Supports the loaded end of the output pinion in a motorised hand, and limits how far the shaft can move endways. Measure from the housing face beside the pinion.

- Housing, aluminium: 7 mm bore from 0 to 12 mm, then 8.5 mm wide up to the far face at 12.8 mm.
- Shaft: 5.46 mm journal. Flats for a hub begin at 11.4 mm.
- Pinion: 8.4 mm over its teeth, its end face 0.1 mm before the housing.
- A steel clutch hub turns beyond 13.1 mm.
- Radial load up to 1.3 kN, slow turning both ways, greased.
- Fitted from the clutch side.
- 1,000 a year.

Its axial position matters as much as its bore, because the pinion's end runs against it. A flange, 8.2 mm across and 0.8 mm thick, stops the bush in the housing's wider mouth. Under the flange it is 12.05 mm long, so the other end stands 0.05 mm proud of the housing, 0.05 mm from the pinion, whose tooth tips reach past it over the aluminium. With 12 mm it would lie level, and when the shaft moves up to the bush, the steel teeth would rub on the aluminium too. The step keeps them 0.05 mm off. It asks for ±0.02 mm on this length and on the housing's 12 mm, which leaves the bush at least 0.01 mm proud.

The gear that the pinion drives passes 3.3 mm from the shaft's axis with its tooth tips. A 0.4 mm chamfer keeps the proud end inside that: its radius is 3.17 mm where it leaves the housing, and 3.21 mm if the tolerances let the bush stand 0.09 mm proud. With a 0.3 mm chamfer it would then reach the teeth.

There is only 0.75 mm of wall between journal and seat, which rules out a rolling bearing. Phosphor bronze carries the load: with about 11 mm of full journal before the flats, 1,300 / (5.5 × 11) = 21 MPa.

The bush is turned and reamed from bar in one chucking. The seat is 7.03 mm for pressing, and the bore is reamed to 5.52 mm because it closes by about 0.02 mm when pressed in. The flange ends flush at 12.8 mm and leaves the hub 0.3 mm.

The model, in CadQuery:

```python
"""Pinion bush. Pressed in up to its flange, it sets the pinion's end play.

The housing face beside the pinion lies at z = 1.2, and z runs toward the clutch.
"""

import cadquery as cq

PRESS = 0.03
CLOSE_IN = 0.02  # a bush's bore is reamed so much over size, and closes when it is pressed in
MID_X, HUB_W, FINGER_W = -12, 12, 7
FINGER_X = [MID_X + side * (HUB_W + FINGER_W) / 2 for side in (-1, 1)]
FINGER_GAP = (FINGER_X[0] - FINGER_W / 2 - 0.2, FINGER_X[1] + FINGER_W / 2 + 0.2)
BLOCK_X = 14
BUSH_D = 7
PINION_D = 5.5
PINION_FLANGE = (8.2, 0.8)
PINION_STEP = 0.05  # the bush stands so far out of the housing, and keeps the pinion's teeth off the aluminium

bore, seat, (flange, thickness) = (PINION_D + CLOSE_IN) / 2, (BUSH_D + PRESS) / 2, PINION_FLANGE
end = FINGER_GAP[1] - PINION_STEP  # its outer chamfer clears the gear that the pinion drives

result = (
    cq.Workplane("XZ")
    .polyline([
        (bore, end + 0.15),
        (bore + 0.15, end),
        (seat - 0.4, end),
        (seat, end + 0.4),
        (seat, BLOCK_X - thickness),
        (flange / 2, BLOCK_X - thickness),
        (flange / 2, BLOCK_X),
        (bore + 0.15, BLOCK_X),
        (bore, BLOCK_X - 0.15),
    ])
    .close()
    .revolve(360, (0, 0), (0, 1))
)
```
